- Keeps a robot's head level: it joins a fixed pin on the turntable to a pin above the elbow, 1,250 mm apart.
- Both ends turn on sealed roller bearings, 40 × 68 × 38 mm. The neighbours' faces lie 26 mm from the rod's middle plane, both on the far side; caps with four M4 screws on an 81 mm circle close the near side.
- The rod swings from 40° behind upright to 85° in front, and to 88° against a buffer.
- Obstacle in the same plane: a drum of 182 mm radius, whose axis is 375 mm forward of the lower pin and 195 mm below it. A flat pad on the drum, 110 mm long and centred over the axis, has its top 183 mm above the axis. The rod passes over both when leaning forward.
- Load: 4.5 kN steady, 19 kN in an emergency stop, push or pull.
- Outdoors, painted machine; 150 a year.

The drum decides the shape. At 88° of lean the line between the pins passes 208 mm from the drum's axis, only 26 mm above the drum and 23 mm above the rear corner of its pad. A straight rod 60 mm deep would strike. So the rod bows upwards over the drum, by 22 mm at its middle line, and its underside clears the pad by about 15 mm.

The bow turns 19 kN into 0.42 kN m of bending. At its deepest, where the section is 56 × 38 mm, that and the direct load make about 33 MPa, low for A356 in the T6 state. A sand casting gives the curve for nothing and keeps the rod light.

The eyes are 100 mm across and 44 mm wide. Both bearings go in from the near side, against 3 mm lips, so both eyes are bored from one side. A shallow recess marks each flank near the lower end.

CAD program (CadQuery, mm):

```python
"""Level rod."""

import math
import cadquery as cq

LOWER_ARM = 1250
DRAFT = 1.5
LEAD_IN = 1  # a bore's chamfer
EDGE_BREAK = 1  # where a milled face meets the cast skin
EYE_R = 50
EYE_W = 44
EYE_LIP = 3
EYE_BEARING = (40, 68, 38)  # SL04 5008, sealed
PRESS = 0.03
CAP_PCD = 81
LEVEL_ROD_ROWS = [(0, -38, 38, 19, 5), (110, -30, 46, 19, 5), (330, -8, 52, 19, 5), (450, -6, 50, 19, 5), (620, -16, 44, 19, 5), (900, -40, 36, 19, 5), (1110, -48, 40, 19, 5), (1250, -40, 40, 19, 5)]  # bowed over the drum
LEVEL_ROD_RECESS, LEVEL_ROD_WEB = ((226, 14), (307, 14), 16), 14
PITCH = {4: 0.7}
TAP_DRILL = {4: 3.3}
SLOPE = math.tan(math.radians(DRAFT))


def section(x, y0, y1, h, n):
    """The outline across X at x: n = 2 is an ellipse, 6 nearly square. Both halves lean in from the parting by the draft."""
    y, half, edges = (y0 + y1) / 2, (y1 - y0) / 2, []
    for high in (h, -h):
        lean = min(SLOPE * abs(high), 0.6 * half)
        turns = [k * math.pi / 400 for k in range(401)]
        rise = [abs(math.sin(t)) ** (2 / n) if 0 < k < 400 else 0 for k, t in enumerate(turns)]
        fine = [cq.Vector(x, y + (half - lean * r) * math.copysign(abs(math.cos(t)) ** (2 / n), math.cos(t)), high * r) for t, r in zip(turns, rise)]
        run = [0]
        for a, b in zip(fine, fine[1:]):
            run.append(run[-1] + (b - a).Length)
        points = [fine[0]]
        for k in range(1, 12):
            s = run[-1] * k / 12
            i = max(j for j, length in enumerate(run) if length <= s)
            points.append(fine[i] + (fine[i + 1] - fine[i]) * ((s - run[i]) / (run[i + 1] - run[i])))
        points.append(fine[-1])
        ways = [cq.Vector(0, -lean, way * high).normalized() * (run[-1] / 12) for way in (1, -1)]
        edges.append(cq.Edge.makeSpline(points, tangents=ways, parameters=list(range(13)), scale=False))
    return cq.Wire.assembleEdges(edges)


def even(rows, count):
    """Rows at even steps, on curves that pass through the given ones and never overshoot them."""
    steps = [math.hypot(b[0] - a[0], max(abs(v - u) for u, v in zip(a[1:4], b[1:4]))) for a, b in zip(rows, rows[1:])]
    rates = [[(v - u) / h for u, v in zip(a, b)] for a, b, h in zip(rows, rows[1:], steps)]
    slopes = [rates[0], *([2 * p * q / (p + q) if p * q > 0 else 0 for p, q in zip(a, b)] for a, b in zip(rates, rates[1:])), rates[-1]]
    out = []
    for i in range(count):
        s, k = i * sum(steps) / (count - 1), 0
        while k < len(steps) - 1 and s > steps[k]:
            s, k = s - steps[k], k + 1
        t, h = s / steps[k], steps[k]
        out.append([(1 + 2 * t) * (1 - t) ** 2 * a + t * (1 - t) ** 2 * h * p + t * t * (3 - 2 * t) * b + t * t * (t - 1) * h * q for a, b, p, q in zip(rows[k], rows[k + 1], slopes[k], slopes[k + 1])])
    return out


def turned(profile):
    """A solid of revolution about Z from corners (r, z)."""
    return cq.Workplane("XZ").polyline(profile).close().revolve(360, (0, 0, 0), (0, 1, 0))


def eye_boss():
    """A round boss, widest at the parting, with its rims broken."""
    top, face = EYE_R - EYE_W / 2 * SLOPE, EYE_W / 2
    fall = EDGE_BREAK / (1 - SLOPE)  # the 45 degree break runs down to the drafted side
    rim = [(top - EDGE_BREAK + fall, face - fall), (top - EDGE_BREAK, face)]
    return turned([(0, -face), *[(r, -z) for r, z in rim[::-1]], (EYE_R, 0), *rim, (0, face)])


def eye_bore():
    """An eye's bearing goes in from its face, against a lip; the cored hole goes on through the lip."""
    core, r = EYE_BEARING[1] / 2 - 5, (EYE_BEARING[1] - PRESS) / 2
    face, lip = EYE_W / 2, EYE_LIP - EYE_W / 2
    return turned([
        (0, -40),
        (core + 1, -40),
        (core - lip / 40, lip),
        (r, lip),
        (r, face - LEAD_IN),
        (r + LEAD_IN, face),
        (r + LEAD_IN, face + 1),
        (0, face + 1),
    ])


def cap_screws(d, depth):
    """The tapped holes round an eye, each with its deeper drill."""
    r, core, end = d / 2, TAP_DRILL[d] / 2, depth + 3 * PITCH[d]
    hole = turned([(0, 0.5), (r, 0.5), (r, -depth), (core, -depth), (core, -end), (0, -end - 0.6 * core)]).val()
    return (
        cq.Workplane("XY", origin=(0, 0, EYE_W / 2))
        .polarArray(CAP_PCD / 2, 45, 360, 4)
        .eachpoint(lambda loc: hole.moved(loc), True)
    )


# The casting
rod = cq.Workplane(obj=cq.Solid.makeLoft([section(*row) for row in even(LEVEL_ROD_ROWS, 14)]))
eyes = [(0, 0, 0), (LOWER_ARM, 0, 0)]
for eye in eyes:
    rod = rod.union(eye_boss().translate(eye))

(x0, y0), (x1, _), width = LEVEL_ROD_RECESS
recess = (
    cq.Workplane("XY", origin=((x0 + x1) / 2, y0, -EYE_W / 2))
    .slot2D(x1 - x0, width)
    .extrude(EYE_W / 2 - LEVEL_ROD_WEB, taper=8)
)
rod = rod.cut(recess).cut(recess.mirror("XY"))

# The machined eyes
for eye in eyes:
    rod = rod.cut(eye_bore().translate(eye)).cut(cap_screws(4, 10).translate(eye))

result = rod
```
